The hollow foot of a robot holds a loose loop of cable that winds and unwinds as the arm turns. The foot is open below, and the loop must stay inside when the arm is lifted off its pedestal.

- Datum: the foot's underside, on its central axis.
- The opening is 380 mm across. Four lugs reach into it, with faces 8 mm above the datum and M5 threads on a 360 mm circle, 90° apart.
- Nothing may project below the datum, screw heads included.
- The cable bundle, 32 mm thick and under 3 kg, comes down to 14 mm above the datum.
- It must come off from below for cable work.
- Indoor dust and occasional splashes; 200 needed a year.

A flat disc does this job, so I cut it by laser from 2 mm DC01 sheet, with no tool and no bend. Bare DC01 would rust from the splashes, so the disc is painted after cutting. At 378 mm it has 1 mm of play all round in the opening.

Four 5.5 mm holes match the lugs on their 360 mm circle and leave 6 mm of metal to the rim. With the sheet against the lugs, its lower face is 6 mm above the foot's underside. A low M5 button head takes 2.75 mm of that, so 3 mm stays free. Above, the cable has 6 mm of clearance.

The load is small: 30 N in the middle would bend a rim-supported disc by about 0.3 mm. Four lugs allow somewhat more, which still doesn't reach the underside.

The model, in CadQuery:

```python
"""Base floor. Its origin is in the middle of the face that lies against the lugs, 8 mm above the foot's underside; z points down."""

import math
import cadquery as cq

CLEARANCE = {3: 3.4, 4: 4.5, 5: 5.5, 6: 6.6, 8: 9, 10: 11, 12: 13.5, 16: 17.5, 20: 22}


def polar(radius, angle):
    return radius * math.cos(math.radians(angle)), radius * math.sin(math.radians(angle))


def circle_of(count, d, start=0):
    return [polar(d / 2, start + 360 * k / count) for k in range(count)]


BASE_FLOOR_D = 378  # the floor shuts the cable loop into the base
BASE_FLOOR_SPOTS, BASE_FLOOR_THREAD = circle_of(4, 360), 5
BOX_SHEET = 2

result = (
    cq.Workplane("XY")
    .circle(BASE_FLOOR_D / 2)
    .pushPoints(BASE_FLOOR_SPOTS)
    .circle(CLEARANCE[BASE_FLOOR_THREAD] / 2)
    .extrude(BOX_SHEET)
)
```
